The top cover over a driverless truck's drive compartment, with its hand controls.

- Datum: middle of the rear edge of the truck's flat steel top plate, at height 1322 mm above the floor. The deck's front edge lies 2 mm behind it.
- A steel ledge, 600 mm wide and 60 mm deep, falls rearward from there at 8.5°. It has M6 threads 237 mm each side, 28 mm back.
- The rim below is at height 1220 mm: 1031 mm wide, 278 mm deep in the middle, with a crowned rear and 150 mm corners. It carries 1.5 mm foam tape, and a 2 mm band round its outside, flush at the top.
- Controls: stop buttons (22 mm) 440 mm each side and a key switch (22 mm) 350 mm to the right, all 62 mm back. Three 16 mm buttons on the left: 372, 345 and 385 mm out; 150, 105 and 25 mm back.
- 5 to 40 °C; it comes off for service. 300 a year.

At 300 a year a metre-wide cover doesn't pay for an injection mould, so it is vacuum-formed from 5 mm ABS over a simple form and trimmed. About 3.6 mm remains after drawing.

The top face follows the ledge's 8.5° slope and rests on it. The walls lean in by 3° to release from the form. A broad bevel of about 28 mm, rounded to 14 mm, joins top and sides, so the sheet isn't drawn thin over a sharp edge. The walls end 1 mm above the rim and press the foam tape by a third.

ABS grows about 0.08 mm per metre and degree. Over 237 mm and 35 °C that is 0.7 mm at each screw. The two fixing holes are therefore 12 mm, round 8 mm steel sleeves that take the screws' force and leave 2 mm each way. Control holes are 22.3 and 16.2 mm, drilled after trimming.

The model, in CadQuery:

```python
"""Deck. The origin lies on the floor, 1322 mm below the datum; y points forward."""

import math
import cadquery as cq

TOP_Z = 1322
CROWN_Y, CROWN_ANGLE, SIDE_DRAFT = 925, 17.5, 3
INNER = (-278, 150, 515.3)
COVER_Z = (331, 1220)
BAND = 2
FLOAT_HOLE = 12
DECK_SLOPE, DECK_WALL, DECK_CHAMFER, DECK_ROUND = 8.5, 3.6, 28, 14
DECK_SCREWS, DECK_STOPS = [(-237, -28), (237, -28)], [(-440, -62), (440, -62)]
DECK_BUTTONS, DECK_KEY = [(-372, -150), (-345, -105), (-385, -25)], (350, -62)
Z = cq.Vector(0, 0, 1)

SLOPE = math.radians(DECK_SLOPE)
DECK = cq.Plane(
    origin=(0, 0, TOP_Z + DECK_WALL / math.cos(SLOPE)),
    xDir=(1, 0, 0),
    normal=(0, -math.sin(SLOPE), math.cos(SLOPE)),
)  # its top face


def way(degrees):
    return cq.Vector(math.sin(math.radians(degrees)), -math.cos(math.radians(degrees)), 0)


def tail_outline(shape, inset, front, z):
    """The tail's outline from the left end to the right: side, corner, flat, crown, flat, corner, side."""
    rear, corner, half = shape
    first, last = way(CROWN_ANGLE), way(90 - SIDE_DRAFT)
    hub = cq.Vector(0, CROWN_Y, 0) + first * (CROWN_Y - rear - corner)
    along = Z.cross(first)
    flat = along * ((half * last.x - corner - hub.dot(last)) / along.dot(last))
    r = corner - inset
    right = [
        hub + first * r,
        hub + flat + first * r,
        hub + flat + (first + last).normalized() * r,
        hub + flat + last * r,
        cq.Vector(half, 0, 0) - last * inset + Z.cross(last) * front,
    ]
    a, b, m, c, d = [(p.x, p.y) for p in right]
    left_a, left_b, left_m, left_c, left_d = [(-p.x, p.y) for p in right]
    return (
        cq.Workplane("XY", origin=(0, 0, z))
        .moveTo(*left_d)
        .lineTo(*left_c)
        .threePointArc(left_m, left_b)
        .lineTo(*left_a)
        .threePointArc((0, rear + inset), a)
        .lineTo(*b)
        .threePointArc(m, c)
        .lineTo(*d)
        .close()
    )


def deck_body(inset, front):
    above = cq.Workplane(DECK).workplane(offset=-inset).rect(1600, 1600).extrude(300)
    body = (
        tail_outline(INNER, inset - BAND - 0.7, front, COVER_Z[1] - 20)
        .extrude(160, taper=SIDE_DRAFT)
        .cut(above)
        .faces(">Z")
        .edges("not >Y")
        .chamfer(DECK_CHAMFER - 0.55 * inset)
    )
    # round the long edges of the bevel, not the joints between its faces
    bevel = [f for f in body.faces().vals() if 0.4 < f.normalAt().z < 0.9]
    edges = [e for f in bevel for e in f.Edges()]
    rims = [e for e in edges if sum(e.isSame(g) for g in edges) == 1 and e.Center().y < 30]
    return body.newObject(rims).fillet(DECK_ROUND - inset)


deck = (
    deck_body(0, 60)
    .cut(deck_body(DECK_WALL, 70))
    .intersect(
        cq.Workplane("XY", origin=(0, -400, COVER_Z[1] + 1))
        .box(1100, 398, 1400 - COVER_Z[1] - 1, centered=(True, False, False))
    )
)
for diameter, points in ((FLOAT_HOLE, DECK_SCREWS), (22.3, [*DECK_STOPS, DECK_KEY]), (16.2, DECK_BUTTONS)):
    deck = deck.cut(
        cq.Workplane(DECK).workplane(offset=2).pushPoints(points).circle(diameter / 2).extrude(-8)
    )

result = deck
```
